Design the insulating body between the two 230 V paths of a plug-in surge cartridge. Millimetres: x from its middle plane, y from mid-length towards the line end, z from the bay floor.

Each side:
- a varistor, 34×34×3.3, centred at z 25.6, its earth tab 14 wide;
- two blades, 4×1, at x 4.5, y ±18.9, notched 1×2.2 at z 12;
- two 4 mm springs, z 4.4 and 46.8, pushing a slider's lugs with up to 5 N to y 15.6. Its plate lies from x 5.1 outward; the lugs, 4.4 high and in line with the springs, and a green flag from z 50.7 up reach in to x 0.8.

The cover, 42×16.2×51.8 inside, has 6×2.5 end windows from z 2 (earth) and 7.5 (line), and a line-end groove to y 21.75. Shrouds 5 high surround the line blades. Blades reach z −9, sockets start at −1.7; reversed, they mustn't meet. The bay's keyhole is 3.9×5.9 at y 3.5. Tripped paths show red on top. Poles: 5.5 apart in air. −40 to 85 °C; 200,000 a year.

Across the middle plane the two line blades are only 5 mm apart, so a 1 mm dividing wall has to lengthen the way between them. It runs on into the cover's groove. Where its edge stands out least, 1.9 mm beyond the blades, the path round it is 2 × √(2² + 1.9²) + 1 = 6.5 mm.

I mould the frame in flame-retardant PBT-GF30, parted along that wall so both sides open along the pull. PBT takes up little moisture, so the 34.8 mm pockets keep their play round the varistors. Coloured red, its roof is the warning field without paint.

Ribs above and below each pocket leave 4.8 mm channels for the springs. At the line end the floor steps up to clear the shrouds by 0.5 mm, and the step helps stop the slider. Slotted lugs hold the blades, the lower ones standing in their notches.

A 3 × 5 mm key sits off centre and reaches down 8.5 mm. Reversed but straight, it lands on the bay floor with the blades still 1.2 mm short of the sockets.

The part in build123d (millimetres):

```python
"""Frame."""

from math import radians, tan
from build123d import *

DRAFT, PLAY = 0.5, 0.2
SIDES = (-1, 1)
MODULE = 18
NOSE = 22.5
COVER_HALF = 8.9
COVER_SIDE = 0.8
COVER_END = 1.5
CEILING, FRAME_END, FRAME_FLOOR, FRAME_TOP, DIVIDER = 51.8, 20.4, 2, 50.5, 1
KEY_Y, KEY_W, KEY_H = (1, 6), 3, 8.5  # the key stops a wrong cartridge before its blades touch
VARISTOR, VARISTOR_T, MIDDLE = 34, 3.3, 25.6  # the disc is 3.1 +-0.2, with 0.1 of solder on each face
POCKET = VARISTOR / 2 + 0.4
ELECTRODE_T = 0.3
PAD_H = 0.3
VARISTOR_X = DIVIDER / 2 + ELECTRODE_T
PLATE_X = VARISTOR_X + VARISTOR_T
PAD_X = PLATE_X + ELECTRODE_T + PAD_H
LEAF_W = 14
BLADE_T = 1
BLADE_W = 4
BLADE_X = MODULE / 4
BLADE_Y = 18.9
BLADE_LUGS = (12, 35)
BLADE_IN, BLADE_OUT = BLADE_X - BLADE_W / 2, BLADE_X + BLADE_W / 2
SHROUD, SHROUD_H = (6.8, 3.8), 5  # rises from the bay floor into the cartridge, round each line blade
STEP_Y, HOOD = BLADE_Y - SHROUD[1] / 2 - 1.4, SHROUD_H + 0.5  # the frame's floor steps up over the shrouds
FLOOR_TOPS, BARB_W = (FRAME_FLOOR, HOOD + FRAME_FLOOR), 5.6  # at the earth end and the line end
DIVIDER_GROOVE = NOSE - 0.75
CHANNEL, CHANNEL_W = 21.2, 4.8
SLIDER_X = PAD_X + 0.4


def about(middle, size):
    return middle - size / 2, middle + size / 2


def drafted(plane, sketch, height, mode=Mode.ADD, draft=DRAFT):
    """A sketch, extruded with draft from a plane."""
    add(plane * extrude(sketch, height, taper=draft, mode=Mode.PRIVATE), mode=mode)


def pad(plane, us, vs, height, mode=Mode.ADD, draft=DRAFT):
    """A block on a plane."""
    with BuildSketch() as section:
        with Locations((sum(us) / 2, sum(vs) / 2)):
            Rectangle(abs(us[1] - us[0]), abs(vs[1] - vs[0]))
    drafted(plane, section.sketch, height, mode, draft)


def profile(plane, points, span, mode=Mode.ADD):
    """A polygon, extruded over a span along the plane's normal."""
    with BuildSketch(plane.offset(min(span))) as section:
        Polygon(*points, align=None)
    extrude(section.sketch, max(span) - min(span), dir=plane.z_dir, mode=mode)


def cover_inside(z):
    return COVER_HALF - COVER_SIDE - z * tan(radians(DRAFT))


# A varistor pocket and two spring channels on each side of a dividing wall
mid, mouth, track, rim = Plane.YZ, NOSE - COVER_END - PLAY, SLIDER_X - 0.1, BLADE_Y - BLADE_T / 2
roof, top, edge = (MIDDLE + CHANNEL + CHANNEL_W / 2, FRAME_TOP), CEILING - 0.1, DIVIDER_GROOVE - 0.15
with BuildPart() as frame:
    profile(mid, [(-FRAME_END, 0), (edge, 0), (edge - top * tan(radians(DRAFT)), top), (-FRAME_END, top)], (0, DIVIDER / 2))
    # The floor's step and a rib in the upper channel stop the slider
    with BuildSketch() as floor:
        Polygon((-mouth, 0), (STEP_Y + 1, 0), (STEP_Y + 1, HOOD), (mouth, HOOD), (mouth, FLOOR_TOPS[1]),
                (STEP_Y, FLOOR_TOPS[1]), (STEP_Y, FRAME_FLOOR), (-mouth, FRAME_FLOOR), align=None)
    drafted(mid, floor.sketch, cover_inside(HOOD) - 0.15)
    pad(mid, (STEP_Y, POCKET + 0.5), about(MIDDLE + CHANNEL, 1.2), track)
    pad(mid, KEY_Y, (-KEY_H, 1), KEY_W / 2, draft=0)
    # The roof is the red field under the flag
    pad(mid, (-FRAME_END, FRAME_END), roof, track)
    pad(mid, (0, FRAME_END), roof, cover_inside(FRAME_TOP) - 0.15)
    for end, sill in zip(SIDES, FLOOR_TOPS):
        pad(mid, (end * POCKET, end * rim), (sill - 1, FRAME_TOP - 0.5), BLADE_OUT - 0.3)
        pad(mid, (-POCKET - 0.5, POCKET + 0.5), (MIDDLE + end * POCKET, MIDDLE + end * (CHANNEL - CHANNEL_W / 2)), track)
        # Slotted lugs and floor that take the blades; the lower lug stands in their notch
        for z in BLADE_LUGS:
            pad(mid, (end * (POCKET + 0.5), end * FRAME_END), about(z, 2), BLADE_IN + 3)
        slot, tooth = (end * rim, end * (rim + BLADE_T + 0.15)), about(BLADE_LUGS[0], 3)
        for zs, depth in (((0, tooth[0]), BLADE_IN), (tooth, BLADE_IN + 1), ((tooth[1], BLADE_LUGS[1] + 2), BLADE_IN)):
            pad(mid.offset(depth), slot, zs, 7, Mode.SUBTRACT, 0)
        barb = [(-1.15, -0.5), (-0.1, -0.5), (-0.1, PLAY), (0.9, PLAY), (0.9, 0.6), (-0.3, 2.5), (-1.15, 2.5)]
        profile(mid, [(end * (mouth + y), sill + z) for y, z in barb], (0, BARB_W / 2))
    # Gap for the earth electrode's tab
    pad(Plane((7, 0, MIDDLE), (0, 1, 0), (-1, 0, 0)), (-BLADE_Y, 0.5 - POCKET), about(0, LEAF_W + 0.6), 7 - DIVIDER / 2, Mode.SUBTRACT)
    mirror(about=mid)

result = frame.part
```
